- Stiffens and closes the sides of a driverless carrier's two hinged hoods. Two more form the side walls of a control panel's recess.
- Datum: y from the vehicle's middle toward the hood's end, z from the floor.
- The hood is folded 1.5 mm aluminium sheet. Its inner faces are at z 383.5 (top), y 628.5 (end) and z 229.5 (bottom), with inside radii of 1.5. The top runs in to y 444, the bottom only to y 528.
- A frame rail below the top reaches out to y 458. The hood swings up about y 443, z 390.
- Loads: a hand lifting at one side, or the hood dropped shut. Friction hinges limit its weight.
- Both faces can be seen when the hood is open.
- 900 a year.

An open folded skin twists when it is lifted at one side. A flat web welded to all three of its inner faces holds them square to each other, and closes the side as well. It doesn't stop the twist, as the hood stays open toward the vehicle's middle. The far hinge's friction of 3 N m alone still twists the skin by a few degrees. With a torsion constant of 445 × 1.5³ / 3 = 500 mm⁴ the stress is 3,000 × 1.5 / 500 = 9 MPa, so it springs back. I cut it from 1.5 mm 5052, the hood's own material and thickness, so that it welds well and adds little weight.

It fills the section from z 229.5 to 383.5 and out to y 628.5, with the two outer corners rounded to 1.5 to sit in the folds. Along the top it runs in to y 468, which leaves 10 mm to the frame rail. Its inner edge drops 50 mm and then slopes out to y 528, where the hood's bottom ends.

It is flat, with no holes or folds, so the same piece serves left, right and both sides of the recess.

The part in CadQuery (millimetres):

```python
"""Hood rib. Closes each side of a hood; two more are the cheeks of the console's recess.

Drawn flat: x is the brief's y with its sign reversed, y is the brief's z, and the thickness is centred on the sketch.
"""

import cadquery as cq

HALF_L = 630
DECK_Z = 385
UPPER_Z = 228
WAIST_Y = 540
SKIN_T = 1.5
RIB_Y = 468

front, top, low = SKIN_T - HALF_L, DECK_Z - SKIN_T, UPPER_Z + SKIN_T
rib = (
    cq.Workplane("XY")
    .polyline([(front, low), (12 - WAIST_Y, low), (-RIB_Y, top - 50), (-RIB_Y, top), (front, top)])
    .close()
    .extrude(SKIN_T / 2, both=True)
    .edges("|Z")
    .edges("<X")
    .fillet(SKIN_T)
)

result = rib
```
